We need a wall to close the front of a small indoor robot below its deck and hide the motors behind it. Take the centre of the deck's underside as datum, x rearwards, z up, in mm.

The deck's front edge is at x −125. It is 150 wide, with 5 mm corner radii, and the wall should follow it. M3 countersunk screws come down through the 2 mm deck at (−121, ±55) and (−110, ±20) and reach 6 mm into the wall.

Behind it, steel motor brackets start at x −111 and fill y ±46 to ±77.5. The gearboxes reach down to z −39.5. The floor is at z −72, and 20 mm above it must stay free.

A chair foot between the wheels may strike the wall at 0.5 m/s with 7 kg behind it, about 1 J. We build 150 robots a year.

At 150 a year a mould doesn't pay, so this is a PETG print, made upside down on its top flange.

The wall is 3 mm thick and 40.5 mm deep. That hides the gearboxes, which end at 39.5, and leaves 31.5 mm above the floor. It follows the deck's corners and returns 13.3 mm along the sides, which stops 0.7 mm short of the brackets.

Each screw enters a heat-set insert in a boss 7.6 mm across and 11 mm deep, tied to the wall. The insert's hole is 4 mm across and 9 deep, so the screw's end has room.

A knock low on the wall would lever it off its flange. A 4 mm gusset therefore runs from each boss down the back of the wall, almost to its lower edge, and leads the blow into the screw. Printed this way up, the gussets taper upwards and need no support. The lower edge has a shallow relief, 1.5 mm high, in its middle.

The model, in CadQuery:

```python
"""Front wall."""

import math

import cadquery as cq

SIDES = (-1, 1)
m3 = 3
insert_d = 4
insert_depth = 9
deck_l, deck_w, deck_r = 250, 150, 5
wall_h, wall_t, wall_return = 40.5, 3, 13.3
wall_screw_x, wall_screw_y, wall_boss = 121, 55, 8
nose_screw_x, nose_screw_y, nose_boss_h, wall_flange_t = 110, 20, 11, 2
relief_l, relief_h = 70, 1.5
gusset_t = 4
nose_screws = [(-x, s * y) for x, y in ((wall_screw_x, wall_screw_y), (nose_screw_x, nose_screw_y)) for s in SIDES]


def wall_section(side):
    """A wall at the deck's front end (side -1, used here) or its rear end (side 1) seen from above: its whole outline, and the room inside."""
    outside = (
        cq.Sketch()
        .rect(deck_l, deck_w)
        .vertices()
        .fillet(deck_r)
        .reset()
        .push([(side * (deck_l - wall_return) / 2, 0)])
        .rect(wall_return, deck_w, mode="i")
        .reset()
    )
    room = (
        cq.Sketch()
        .rect(deck_l - 2 * wall_t, deck_w - 2 * wall_t)
        .vertices()
        .fillet(deck_r - wall_t)
        .reset()
    )
    return outside, room


outside, room = wall_section(-1)
wall = cq.Workplane("XY").placeSketch(outside).extrude(-wall_h)
wall = wall.cut(cq.Workplane("XY").workplane(offset=-wall_flange_t).placeSketch(room).extrude(-wall_h))

# screw bosses, tied to the wall
for x, y in nose_screws:
    reach = x + deck_l / 2
    boss = cq.Workplane("XY").center(x, y).circle(wall_boss / 2 - 0.2).extrude(-nose_boss_h)
    tie = (
        cq.Workplane("XY")
        .center(x - (reach - 1) / 2, y)
        .rect(reach - 1, wall_boss - 0.4)
        .extrude(-nose_boss_h)
    )
    wall = wall.union(boss).union(tie)

# gussets that lead a knock into the screws
back = wall_t - deck_l / 2
for x, y in nose_screws:
    gusset = (
        cq.Workplane("XZ")
        .workplane(offset=-y)
        .polyline([(back, -nose_boss_h), (back, 2 * relief_h - wall_h), (x + m3, -nose_boss_h)])
        .close()
        .extrude(gusset_t / 2, both=True)
    )
    wall = wall.union(gusset)

relief_top = relief_l / 2 - relief_h / math.tan(math.radians(30))
relief = (
    cq.Workplane("YZ")
    .workplane(offset=-deck_l / 2)
    .polyline([
        (-relief_l / 2, -wall_h),
        (relief_l / 2, -wall_h),
        (relief_top, relief_h - wall_h),
        (-relief_top, relief_h - wall_h),
    ])
    .close()
    .extrude(wall_t)
)
inserts = cq.Workplane("XY").pushPoints(nose_screws).circle(insert_d / 2).extrude(-insert_depth)

result = wall.cut(relief).cut(inserts)
```
